Fifty thousand elbows a year each need a rod that carries 200 A from a lug into a bushing's sprung contact. The contact takes 12.7 ± 0.05 mm. Counting from the face where the rod seats on the lug, the metal ends at 105 mm. The lug is 11.5 mm thick, tapped 3/8-16 right through, and there is 5 mm of free room behind it. At the far end an arc-quenching tip has a 6.35 mm stem that reaches 20 mm into the rod; a 2 × 12 mm spring pin crosses it 13 mm from the rod's end. Crews tighten the rod on site to 11 to 13.5 N·m with a 3 mm wire wrench, working blind inside a rubber socket. Keep at least the cable's 70 mm² of copper.

Hard-drawn half-inch copper bar already has the contact's diameter, so only the ends are turned. Full section is 127 mm², or 1.6 A/mm² at 200 A.

The stud is 13.5 mm long. Its last 2 mm is a point that finds the tapped hole blind, and 9 mm of thread engages. A rounded undercut, 7.5 mm across, runs from the thread 2.5 mm to the shoulder and 1 mm on into its face. If it ended at the face, its 1 mm radius would spread to 9.5 mm across there; the tapped hole is only about 8 mm wide, and the rod would stop 0.3 to 0.5 mm short. With the radius sunk, only 7.5 mm stands in the hole's mouth, and the flat ring around it seats on either side of the lug. A hooked tool, its neck less than 1.5 mm wide and its hook 1 mm long, goes in beside the thread and cuts the recess toward the shoulder. At 13.5 N·m the stud pulls about 7.1 kN, which is 160 MPa in the undercut's 44 mm², before twist; hence hard copper. The shoulder presses on 55 mm² beside the stud and shares the current. The thread is cut 0.07 mm under size to leave room for the tin.

A 3.2 mm cross hole 78 mm from the shoulder takes the wrench. The end is bored 6.5 mm, 20.5 deep, for the stem, and a 2 mm cross hole grips the spring pin. Both places keep over 80 mm².

The model, in FreeCAD:

```python
"""Probe rod."""

import math

import FreeCAD as App
import Part
from FreeCAD import Vector

WALL = 3
PLAY = 0.5
FLATS = 11.5  # the lug's thickness; either of its flat sides can take the rod's shoulder
PROBE_R = 6.35  # IEEE 386 half-inch probe
THREAD_D = 9.525
POINT, BREAK = 2, 0.5
RELIEF_D, RELIEF_L, RELIEF_R = 7.5, 2.5, 1  # the thread's undercut; its radius sinks into the shoulder, clear of the lug
STUD_L = FLATS + POINT
ROD_L, WRENCH_AT, WRENCH_D = 105, 78, 3.2
STEM_BORE = 6.5
STEM_DEPTH = 20
FOLLOWER_L = 50
PIN_FROM_END = 7
PIN_D = 2
STEM_TOP = FOLLOWER_L - WALL
STEM_HOLES = (PIN_FROM_END - STEM_DEPTH, STEM_TOP - PIN_FROM_END)
ROD_HOLES = ((WRENCH_AT, WRENCH_D), (ROD_L + STEM_HOLES[0], PIN_D))
DRILL_POINT = 0.18  # of the diameter, at 140 degrees


def line(*corners):
    """A polyline on the XZ plane through corners (x, z)."""
    return Part.makePolygon([Vector(x, 0, z) for x, z in corners])


def arc(*points):
    """An arc on the XZ plane through three points (x, z)."""
    return Part.Arc(*[Vector(x, 0, z) for x, z in points]).toShape()


def turned(*profile):
    """A closed profile revolved about Z."""
    return Part.Face(Part.Wire(list(profile))).revolve(Vector(0, 0, 0), Vector(0, 0, 1), 360)


def drilled(d, mouth, floor):
    """A blind hole along Z."""
    point = DRILL_POINT * (d if floor > mouth else -d)
    return turned(line((0, mouth), (d / 2, mouth), (d / 2, floor), (0, floor + point), (0, mouth)))


thread_r = THREAD_D / 2
relief_r = RELIEF_D / 2
bend = RELIEF_R * (1 - math.sqrt(0.5))  # from the sharp corner to the middle of its fillet, in x and in z

rod = turned(
    line((0, ROD_L), (0, -STUD_L), (thread_r - POINT, -STUD_L), (thread_r, POINT - STUD_L),
         (thread_r, -RELIEF_L), (relief_r + RELIEF_R, -RELIEF_L)),
    arc((relief_r + RELIEF_R, -RELIEF_L), (relief_r + bend, bend - RELIEF_L), (relief_r, RELIEF_R - RELIEF_L)),
    line((relief_r, RELIEF_R - RELIEF_L), (relief_r, 0)),
    arc((relief_r, 0), (relief_r + bend, RELIEF_R - bend), (relief_r + RELIEF_R, RELIEF_R)),
    line((relief_r + RELIEF_R, RELIEF_R), (relief_r + RELIEF_R, 0), (PROBE_R, 0),
         (PROBE_R, ROD_L - BREAK), (PROBE_R - BREAK, ROD_L), (0, ROD_L)),
)
rod = rod.cut(drilled(STEM_BORE, ROD_L, ROD_L - STEM_DEPTH - PLAY))
for height, d in ROD_HOLES:
    rod = rod.cut(Part.makeCylinder(d / 2, 4 * PROBE_R, Vector(-2 * PROBE_R, 0, height), Vector(1, 0, 0)))

result = rod
Part.show(result)
```
